- Holds one end of a 3 mm steel guide wire, on which a coiled air hose slides along a boom.
- Stands upright on a 25 mm square steel bar with an M8 thread right through it.
- Datum: the bar's top face. The wire's axis is 69.5 mm above it.
- The wire is looped round the post and pulls sideways with up to 50 N. It must not slip up or down.
- Fitted with an open spanner.
- Indoors.
- One at each end of the boom: 120 a year.

A spanner has to grip it and a wire has to stay on it, so hexagon bar with a turned groove does both. The bar is 14 mm across flats and 75.5 mm high. The groove is centred at 69.5 mm, 4 mm wide for the 3 mm wire and 10 mm in diameter, and leaves a 4 mm head above that keeps the loop on.

Below, an M8 stud 14 mm long screws into the bar. An undercut at its root lets the hexagon's face seat fully. That undercut, 6.1 mm in diameter and 2 mm high, is the weakest place: 50 N × 71.5 mm / 22.3 mm³ = 160 MPa at its lower end, even if the seated shoulder gave no help.

All of it is lathe work on bar, so free-cutting steel suits it. Zinc plating keeps the rust off.

The part in FreeCAD (millimetres):

```python
"""Wire post."""

import math
import FreeCAD as App
import Part
from FreeCAD import Vector

RAIL_Z = 2690
BAR_SIDE = 25
WIRE_Z = 2772
WIRE_POST_AF = 14
WIRE_POST_STUD = 14
WIRE_GROOVE_Z = WIRE_Z - RAIL_Z - BAR_SIDE / 2
THREADS = {"M4": (4, 0.7, 3.3), "M5": (5, 0.8, 4.2), "M6": (6, 1, 5), "M8": (8, 1.25, 6.8), "M10": (10, 1.5, 8.5), "M12": (12, 1.75, 10.2), "M16": (16, 2, 14),
           "M12x1.25": (12, 1.25, 10.8), "M20x1.5": (20, 1.5, 18.5), "M22x1.5": (22, 1.5, 20.5), "M24x1.5": (24, 1.5, 22.5), "M42x1.5": (42, 1.5, 40.5), "M48x1.5": (48, 1.5, 46.5),
           "M65x2": (65, 2, 63), "G1/8": (9.73, 0.907, 8.8), "G1/4": (13.16, 1.337, 11.8), "G3/8": (16.66, 1.337, 15.25)}


def polar(radius, angle, z=0):
    return Vector(radius * math.cos(math.radians(angle)), radius * math.sin(math.radians(angle)), z)


def stepped(rows, edge, out):
    """Points (diameter, z) of rows (diameter, from, to[, chamfer below, chamfer above]), with every outer corner chamfered."""
    points = []
    for k, (d, z0, z1, *own) in enumerate(rows):
        low, high = own or (edge, edge)
        low *= k == 0 or out * (d - rows[k - 1][0]) > 0
        high *= k == len(rows) - 1 or out * (d - rows[k + 1][0]) > 0
        points += [(d - 2 * out * low, z0)] * bool(low) + [(d, z0 + low), (d, z1 - high)] + [(d - 2 * out * high, z1)] * bool(high)
    return points


def shaft(*rows, edge=0.5):
    return stepped(rows, edge, 1)


def half_section(outside, inside=None):
    """The sketch that is revolved about z."""
    corners = outside + (inside or [(0, outside[0][1]), (0, outside[-1][1])])[::-1]
    points = [Vector(d / 2, 0, z) for d, z in corners]
    return Part.Face(Part.makePolygon(points + points[:1]))


def ring_section(d0, d1, z0, z1):
    return half_section([(d1, z0), (d1, z1)], [(d0, z0), (d0, z1)])


def relief(size, shoulder, toward):
    """The undercut (diameter, from, to) of a male thread that runs from this shoulder."""
    major, pitch, _ = THREADS[size]
    return (round(major - 1.5 * pitch, 1), *sorted((shoulder, shoulder + toward * (2 if pitch < 1.3 else 2.5))))


def grooved(grooves, out_to):
    """The metal that a grooving tool takes out between each groove's diameter and out_to."""
    return [ring_section(*sorted((d, out_to)), z0, z1).revolve(Vector(0, 0, 0), Vector(0, 0, 1), 360) for d, z0, z1 in grooves]


def hexagon(af, z0, z1):
    """Hexagon bar across its flats."""
    points = [polar(af / math.sqrt(3), a, z0) for a in range(0, 360, 60)]
    return Part.Face(Part.makePolygon(points + points[:1])).extrude(Vector(0, 0, z1 - z0))


def hex_row(af, z0, z1):
    """The row of a turned piece where the hexagon stays, with its corners chamfered."""
    return (1.16 * af, z0, z1, 0.1 * af, 0.1 * af)


WIRE_POST_L, WIRE_GROOVE_D, WIRE_GROOVE_W = WIRE_GROOVE_Z + 6, 10, 4
WIRE_POST_OUTSIDE = shaft((8, -WIRE_POST_STUD, 0), hex_row(WIRE_POST_AF, 0, WIRE_POST_L), edge=1)
WIRE_POST_GROOVES = [(WIRE_GROOVE_D, WIRE_GROOVE_Z - WIRE_GROOVE_W / 2, WIRE_GROOVE_Z + WIRE_GROOVE_W / 2), relief("M8", 0, -1)]

post = half_section(WIRE_POST_OUTSIDE).revolve(Vector(0, 0, 0), Vector(0, 0, 1), 360)
post = post.common(hexagon(WIRE_POST_AF, -WIRE_POST_STUD, WIRE_POST_L))
post = post.cut(grooved(WIRE_POST_GROOVES, 2 * WIRE_POST_AF))

result = post
Part.show(result)
```
